Design the main housing of the small gearbox that tilts a toy's camera; 50,000 a year. Take the clutch pin as datum, with rearward and up positive. Two more 2 mm gear pins lie at (-8.05, -7.5) and (-18.05, -7.5) mm. An N20 motor, 12 × 10 × 15 mm with a 4 mm nose, lies lengthwise at +2.9 mm height, its front face at -25.5 mm and its shaft pointing rearward. Sideways from the motor's axis, a lid closes the case at +8.3 mm, and the inner faces of the gears are at +4.0 (clutch), +1.55 and -1.0 mm. The clutch pin is 60 mm long and held outside the case at both ends. The other two are 20 mm long, and the lid holds their far ends; two 2 mm screws at (-31.2, -7.2) and (-0.2, -14.4) mm hold the lid. A spring presses the clutch gear inward with 6 N; tooth forces stay under 5 N. The case hangs by two 2.6 mm screws from bosses that end at +4.5 mm height, 11.4 mm to the side away from the lid, at -36 and -19 mm. A floor above leaves 11.9 mm, and a battery roof below leaves 11.2 mm from +8 mm rearward. Under the motor the toy's floor rises toward the nose, from -19.2 mm height at -25 mm to -11.2 mm at -43.4 mm. At the rear the raised camera's tail comes down to +10.2 mm height at +15 mm.

One deep half should hold motor and pins, so that the gears are stacked from one side; the lid then closes them in and steadies the far ends of the two short pins. It is moulded in ABS, drawn along the pins, with 1.4 mm walls and 14.4 mm of depth. The lower edge steps up at the rear to pass over the battery roof.

Three posts set the gear levels. The two plain gears get 0.15 mm of play at each end, while the clutch gear bears on its post, since the spring pushes it there. The two short pins stand in blind bores of 2.03 mm. The clutch pin's bore goes right through, because the pin is held outside.

Thin ribs form a pocket 10.3 mm high for the motor, with a rounded slot that centres its nose. Two slits open to the rim let the motor's wires be laid in instead of threaded. The two hanging lugs are 2 mm thick and stand out from the back; their holes cross the draw, so one slide forms both.

The model, in CadQuery:

```python
"""Elevator case, in the toy's own coordinates.

y runs rearward and z up, but the origin is not the clutch pin, which lies at y = -54, z = 48.5.
The motor's axis lies at x = -2.8, and the lid is on the +x side.
"""

import math
import cadquery as cq

CORE_DRAFT = 0.6  # walls, ribs, bosses, lugs and slits
BIG, SMALL = 2.6, 2.0
BOSS = {BIG: 5.4, SMALL: 4.2}
PILOT = {BIG: 2.05, SMALL: 1.6}
CLEAR = {BIG: 2.9, SMALL: 2.3}
PIN_SNUG = 2.03
PIN_SEAT = 4.0
PIVOT_Y = -54.0
PIVOT_Z = 77.0
FINE = 0.5
SHIFT = 0.25
PINION_TEETH = 10
WHEEL_TEETH = 30
GEAR_FACE = 2.0
LAYER = 2.55
LUG_THICK = 2.0
SECTOR_MODULE, SECTOR_TEETH, CLUTCH_PINION, CLUTCH_TEETH = 0.75, 66, 10, 34
CLUTCH_AT = (PIVOT_Y, PIVOT_Z - SECTOR_MODULE * (SECTOR_TEETH + CLUTCH_PINION) / 2)
IDLER_WAY, IDLER_REACH = 223.0, FINE * (CLUTCH_TEETH + PINION_TEETH) / 2
IDLER_AT = (CLUTCH_AT[0] + IDLER_REACH * math.cos(math.radians(IDLER_WAY)), CLUTCH_AT[1] + IDLER_REACH * math.sin(math.radians(IDLER_WAY)))
WORM_WHEEL_AT = (IDLER_AT[0] - FINE * (WHEEL_TEETH + PINION_TEETH) / 2, IDLER_AT[1])
WORM_PITCH_D = 6.0
WORM_X, WORM_Z = -2.8, WORM_WHEEL_AT[1] + FINE * (WHEEL_TEETH / 2 - SHIFT) + WORM_PITCH_D / 2
LIFT_MOTOR, LIFT_MOTOR_Y, LIFT_TAG = (12.0, 10.0, 15.0), -79.5, 3.5  # N20 can
LIFT_CASE = [(-97.4, 44, 2), (-79, 31, 8), (-50.6, 31, 3), (-49, 38.2, 0.6), (-39, 38.2, 2), (-39, 50, 3), (-48, 59.6, 5), (-97.4, 59.6, 2)]
LIFT_FLOOR = -8.9
LIFT_SPLIT = 5.5
LIFT_WALL = 1.4
LIFT_SCREWS, LIFT_LUGS, LIFT_LUG_X, LIFT_LUG_Z = [(-85.2, 41.3), (-54.2, 34.1)], (-90.0, -73.0), -14.2, 53.0
CLUTCH_X = 1.2


def lean(height, degrees=CORE_DRAFT):
    return abs(height) * math.tan(math.radians(degrees))


def rect(u0, u1, v0, v1):
    return [(u0, v0), (u1, v0), (u1, v1), (u0, v1)]


def outline(work, corners, inset=0.0):
    """The closed wire through rounded corners, set in by inset."""
    spots = [cq.Vector(c[0], c[1]) for c in corners]
    hand = math.copysign(1, sum(a.x * b.y - b.x * a.y for a, b in zip(spots, spots[1:] + spots[:1])))
    ends = []
    for k, (spot, corner) in enumerate(zip(spots, corners)):
        come, go = (spot - spots[k - 1]).normalized(), (spots[(k + 1) % len(spots)] - spot).normalized()
        turn = math.atan2(come.cross(go).z, come.dot(go))
        spot = spot + cq.Vector(-come.y - go.y, come.x + go.x) * (hand * inset / (1 + come.dot(go)))
        radius = corner[2] if len(corner) > 2 else 0
        reach = max(radius - inset * math.copysign(1, turn * hand), 0.2) * abs(math.tan(turn / 2)) if radius else 0
        ends.append((spot - come * reach, spot + go * reach))
    work = work.moveTo(ends[0][1].x, ends[0][1].y)
    for start, end in ends[1:] + ends[:1]:
        work = work.lineTo(start.x, start.y)
        if (end - start).Length > 1e-6:
            work = work.tangentArcPoint((end.x, end.y), relative=False)
    return work.close()


def across(corners, root, tip, draft=CORE_DRAFT, inset=0.0):
    """A side view (y, z) drawn along x from root to tip, narrowing by the draft."""
    start = outline(cq.Workplane("YZ", origin=(root, 0, 0)), corners, inset)
    end = outline(cq.Workplane("YZ", origin=(tip, 0, 0)), corners, inset + lean(tip - root, draft))
    return cq.Workplane(obj=cq.Solid.makeLoft([start.val(), end.val()], True))


def turned(profile, at):
    """A profile (radius, level) revolved about the line along x through at."""
    return (
        cq.Workplane("XY", origin=(0, at[0], at[1]))
        .polyline([(level, radius) for radius, level in profile])
        .close()
        .revolve(360, (0, 0, 0), (1, 0, 0))
    )


def post(at, root, tip, d):
    """A round post, d across at its tip and wider at its root."""
    return turned([(0, root), (d / 2 + lean(tip - root), root), (d / 2, tip), (0, tip)], at)


def cored(at, mouth, end, d, seat=0.0):
    """A deep hole on a tapered core pin, d across at its end; a seat is a straight, narrower length there."""
    way = math.copysign(1, end - mouth)
    knee, r = end - way * seat, d / 2 + (0.07 if seat else 0)
    wide = r + lean(knee - mouth)
    step = [(r, knee - way * 0.2), (d / 2, knee)] if seat else []
    return turned([(0, mouth - way * 0.02), (wide + 0.2, mouth - way * 0.02), (wide, mouth + way * 0.2), *step, (d / 2, end), (0, end)], at)


def pilot(at, mouth, end, size):
    """The hole in which a tapping screw cuts its thread."""
    return cored(at, mouth, end, PILOT[size] + 0.06 - 2 * lean(end - mouth))


def rib(a, b, root, tip, thick=1.2):
    """A rib from a to b, thick at its tip and thicker at its root."""
    side = cq.Vector(a[1] - b[1], b[0] - a[0]).normalized() * (thick / 2)
    corners = [(p[0] + s * side.x, p[1] + s * side.y) for p, s in ((a, 1), (b, 1), (b, -1), (a, -1))]
    return across(corners, root, tip, inset=-lean(tip - root))


WORM_WHEEL_X = WORM_X - GEAR_FACE / 2


def lift_lug_bores():
    return (
        cq.Workplane("XY", origin=(0, 0, LIFT_LUG_Z - LUG_THICK - 0.5))
        .pushPoints([(LIFT_LUG_X, y) for y in LIFT_LUGS])
        .circle(CLEAR[BIG] / 2)
        .extrude(LUG_THICK + 1)
    )


def lift_lead_slits():
    """Two slits, open to the rim and the front, into which the motor's cores are laid."""
    rear = LIFT_MOTOR_Y - LIFT_MOTOR[2]
    return [across(rect(rear - 5, rear + 0.5, z - 0.7, z + 0.7), LIFT_FLOOR - LIFT_WALL - 0.1, LIFT_SPLIT + 0.1, -CORE_DRAFT)
            for z in (WORM_Z - LIFT_TAG, WORM_Z + LIFT_TAG)]


back = LIFT_FLOOR - LIFT_WALL
half, front, rear = LIFT_MOTOR[1] / 2 + 0.15, LIFT_MOTOR_Y + 0.15, LIFT_MOTOR_Y - LIFT_MOTOR[2]
seats = [(WORM_WHEEL_AT, WORM_WHEEL_X - 0.15, 4.6), (IDLER_AT, WORM_WHEEL_X + LAYER - 0.15, 3.8), (CLUTCH_AT, CLUTCH_X, 5.4)]

case = across(LIFT_CASE, LIFT_SPLIT, back).cut(across(LIFT_CASE, LIFT_SPLIT, LIFT_FLOOR, inset=LIFT_WALL))
for at, top, d in seats:
    case = case.union(post(at, LIFT_FLOOR - 0.5, top, d))
for at in LIFT_SCREWS:
    case = case.union(post(at, LIFT_FLOOR - 0.5, LIFT_SPLIT, BOSS[SMALL]))

# The motor's pocket
walls = [((rear - 1.8, WORM_Z - half - 0.6), (front - 1.5, WORM_Z - half - 0.6)),
         ((front + 0.6, WORM_Z - 3.4), (front + 0.6, 58.6))]
walls += [((y, WORM_Z + half), (y, 58.6)) for y in (rear + 3, front - 4)]
for a, b in walls:
    case = case.union(rib(a, b, LIFT_FLOOR - 0.5, WORM_X + 5, 1.0))
for y in LIFT_LUGS:
    case = case.union(across(rect(y - 3.4, y + 3.4, LIFT_LUG_Z - LUG_THICK, LIFT_LUG_Z), back + 0.5, LIFT_LUG_X - 3.4, inset=-0.04))

nose = [(WORM_X - 2.05, WORM_Z - 2.05, 1.9), (WORM_X + 7, WORM_Z - 2.3), (WORM_X + 7, WORM_Z + 2.3),
        (WORM_X - 2.05, WORM_Z + 2.05, 1.9)]
case = case.cut(outline(cq.Workplane("XZ", origin=(0, front + 2, 0)), nose).extrude(2.5))
for slit in lift_lead_slits():
    case = case.cut(slit)
for at, top, _ in seats:
    case = case.cut(cored(at, top, back - 0.02 if at == CLUTCH_AT else LIFT_FLOOR - 0.3, PIN_SNUG, PIN_SEAT))
for at in LIFT_SCREWS:
    case = case.cut(pilot(at, LIFT_SPLIT, -0.5, SMALL)).cut(cored(at, back, -2, 2.0))
case = case.cut(lift_lug_bores())

result = case
```
